One of a pair of side arms that hold a cam cleat on a ratchet block. Datum: the pivot screw, the strap's flat outer face, and a line parallel to the cleat's underside.

- M5 pivot screw at the datum; M5 lock screw 41.5 mm from it, at 117 degrees in the middle setting.
- The cleat must tilt 30 degrees either way, in 15 degree steps.
- The cleat's underside lies 15.5 mm above the datum. Its M5 screw comes down 43 mm along and 7.6 mm out from the strap.
- Over the strap, stay within 47.6 mm of the pivot to pass the rivet heads.
- At every tilt, pass the switch lever, the label and the other rivet heads, which lie on the strap's face between 6.8 and 30.1 mm from the pivot.
- Load: 250 N of rope pull toward the block, 15.5 mm above the cleat's underside.
- Deck use in salt water, knocked by feet and gear.
- 2,000 needed a year.

A flat plate against the strap with a ledge for the cleat is a sheet part, so I use 1.9 mm 316: laser-cut blank, pressed and polished.

Five 5.3 mm holes on the 41.5 mm radius give the tilt steps. The rope's pull turns the arm about its pivot with 250 × 31 = 7.75 N m, so the lock screw holds about 187 N. The hook that carries the holes has its outer edge at 47.2 mm, just inside the rivet heads.

The ledge is bent outward, 14 mm wide and 28 mm long. A 3.4 mm notch at its inner end lets it bend without tearing the side plate. The sheet would give an M5 screw little more than two threads, so the ledge has a 6.4 mm hole for a pressed-in clinch nut. The nut must be a hardened stainless one made for stainless sheet, since an ordinary one is no harder than the ledge and won't bite. The hole's edge is only 0.6 mm from the bend, which would pull it oval, so it is drilled to size after bending.

A panel raised 0.9 mm with sloped walls stiffens the side against knocks. It is shallow enough to press without thinning the sheet much.

The part in OpenSCAD (millimetres):

```openscad
// Front arm.

$fn = 96;

SHEET = 1.9;
M5_CLEAR = 5.3;
CLINCH_HOLE = 6.4;
INSIDE = 9.525;  // half the room between the strap's legs
OUTSIDE = INSIDE + SHEET;
PIVOT = [11, -6];
LOCK = [0, 34];
ARM_TILT = 12;
ARM_STEP = 15;
ARM_HOLES = 5;
HOLE_R = norm(LOCK - PIVOT);
LOCK_ANGLE = atan2(LOCK[1] - PIVOT[1], LOCK[0] - PIVOT[0]) + ARM_TILT;
ARM_HOLE_AT = [for (k = [0 : ARM_HOLES - 1]) polar(HOLE_R, LOCK_ANGLE + ARM_STEP * (k - floor(ARM_HOLES / 2)))];
// the hook's arc passes the head rivets at every hole
HOOK_OUT = 47.2;
HOOK_IN = 30.6;
HOOK_START = 75;
HOOK_END = 147;
LOBE_R = 5.8;
ARM_BACK = 25;
ARM_SHOULDER = 44.5;
NOTCH = 3.4;
NOTCH_FLOOR = 11.2;
SEAT = 15.5;
SEAT_END = 56.5;
SEAT_WIDTH = 14;
CLEAT_X = 43;
PANEL_RISE = 0.9;
PANEL_SLOPE = 35;
PANEL_BITE = 7;
CLEAT_HALF = 19;

ARC_STEPS = 48;  // segments in each drawn arc
eps = 0.001;

function polar(r, angle, centre = [0, 0]) =
    [centre[0] + r * cos(angle), centre[1] + r * sin(angle)];

function heading(a, b) = atan2(b[1] - a[1], b[0] - a[0]);

// The arc functions leave out the start point, which ends the piece before.
function arc(r, from, to, centre = [0, 0]) =
    [for (i = [1 : ARC_STEPS]) polar(r, from + (to - from) * i / ARC_STEPS, centre)];

// An arc from a to b that leaves a in the given direction.
function tangent_arc(a, direction, b) =
    let (bow = heading(a, b) - direction, chord = norm(b - a))
    [for (i = [1 : ARC_STEPS])
        let (t = bow * i / ARC_STEPS)
        polar(chord * sin(t) / sin(bow), direction + t, a)];

function arc_through(a, b, c) =
    tangent_arc(a, heading(a, b) + heading(a, c) - heading(b, c), c);

// One corner rounded to r, then offset outwards by grow.
function corner(before, at, after, r, grow = 0) =
    r == 0 ? [[at[0], at[1]]] :
    let (
        d = heading(before, at),
        turn = (heading(at, after) - d + 540) % 360 - 180,
        q = sign(turn) * r,
        centre = polar(-q, d - 90, polar(-q * tan(turn / 2), d, at))
    )
    [for (i = [0 : ARC_STEPS]) polar(q + grow, d - 90 + turn * i / ARC_STEPS, centre)];

// A closed outline through [x, y, corner radius], counterclockwise.
function rounded(corners, grow = 0) =
    let (n = len(corners))
    [for (i = [0 : n - 1])
        each corner(corners[(i + n - 1) % n], corners[i], corners[(i + 1) % n], corners[i][2], grow)];

// A solid between two outlines with the same number of points.
module loft(lower, z0, upper, z1) {
    n = len(lower);
    polyhedron(
        points = concat([for (p = lower) [p[0], p[1], z0]], [for (p = upper) [p[0], p[1], z1]]),
        faces = concat(
            [[for (i = [0 : n - 1]) i]],
            [[for (i = [0 : n - 1]) 2 * n - 1 - i]],
            [for (i = [0 : n - 1]) [i, n + i, n + (i + 1) % n]],
            [for (i = [0 : n - 1]) [i, n + (i + 1) % n, (i + 1) % n]]
        ),
        convexity = 6
    );
}

// The arm's side, with the seat's strip running up to seat_edge.
module arm_outline(seat_edge) {
    middle = (HOOK_OUT + HOOK_IN) / 2;
    cap = (HOOK_OUT - HOOK_IN) / 2;
    seat_start = ARM_BACK + NOTCH;
    foot = SEAT - 2 * SHEET;
    hook_start = polar(HOOK_OUT, HOOK_START);
    throat = polar(HOOK_IN, 100);
    neck = [7.7, 16];
    neck_direction = 2 * heading(throat, neck) - 10;
    polygon(concat(
        [hook_start],
        arc(HOOK_OUT, HOOK_START, HOOK_END),
        arc(cap, HOOK_END, HOOK_END + 180, polar(middle, HOOK_END)),
        arc(HOOK_IN, HOOK_END, 100),
        tangent_arc(throat, 10, neck),
        tangent_arc(neck, neck_direction, polar(LOBE_R, 70)),
        arc(LOBE_R, 70, 255),
        arc_through(polar(LOBE_R, 255), [30, -5.7], [SEAT_END, foot]),
        [[SEAT_END, seat_edge], [seat_start, seat_edge], [seat_start, NOTCH_FLOOR + NOTCH / 2]],
        arc(NOTCH / 2, 0, -180, [ARM_BACK + NOTCH / 2, NOTCH_FLOOR + NOTCH / 2]),
        corner([ARM_BACK, NOTCH_FLOOR], [ARM_BACK, ARM_SHOULDER], hook_start, 3)
    ));
}

// All that lies inboard of the arm's inner face (depth 0) or outer face (depth SHEET).
module arm_form(depth) {
    notch = ARM_BACK + NOTCH / 2;
    left = notch - PANEL_BITE + 1;
    low = NOTCH_FLOOR - 4.7;
    top = SEAT - 5.2;
    panel = [
        [9.6, 42, 2.2], [8.2, 30, 20], [12.2, 17, 20], [4.6, -2.6, 3], [22, -4.6, 50], [39, 1.6, 50],
        [53, top, 2], [notch + 6, top, 2], [notch + 3, low, 4], [left, low, 6], [left, 41.4, 2.2]
    ];
    function amount(rise) =
        (depth - SHEET) * tan(PANEL_SLOPE / 2) + (PANEL_RISE / 2 - rise) / tan(PANEL_SLOPE);
    seat = [
        [0, -1, 0], [70, -1, 0], [70, 20, 0], [SEAT - depth, 20, 0],
        [SEAT - depth, depth, 2 * SHEET - depth], [0, depth, 0]
    ];

    union() {
        loft(rounded(panel, amount(-eps)), depth - eps,
             rounded(panel, amount(PANEL_RISE)), depth + PANEL_RISE);

        // plate
        translate([-70, -30, depth - 10])
            cube([140, 100, 10]);

        // bend, its flat sunk just below the plate's face
        translate([notch, 0, -eps])
            rotate([90, 0, 90])
                linear_extrude(70 - notch)
                    polygon(rounded(seat));
    }
}

module side() {
    linear_extrude(40, center = true)
        arm_outline(SEAT + 10);
}

module width() {
    strip = [
        [-60, -1, 0], [SEAT_END, -1, 0], [SEAT_END, SEAT_WIDTH, 5],
        [ARM_BACK + NOTCH, SEAT_WIDTH, 5], [ARM_BACK + NOTCH, 4, 0], [-60, 4, 0]
    ];
    rotate([90, 0, 0])
        linear_extrude(120, center = true)
            polygon(rounded(strip));
}

module pivot_holes() {
    for (p = concat([[0, 0]], ARM_HOLE_AT))
        translate(p)
            cylinder(h = 40, d = M5_CLEAR, center = true);
}

module clinch_hole() {
    translate([CLEAT_X, SEAT, CLEAT_HALF - OUTSIDE])
        rotate([90, 0, 0])
            cylinder(h = 4 * SHEET, d = CLINCH_HOLE, center = true);
}

module arm() {
    difference() {
        intersection() {
            arm_form(SHEET);
            side();
            width();
        }
        arm_form(0);
        pivot_holes();
        clinch_hole();
    }
}

arm();
```
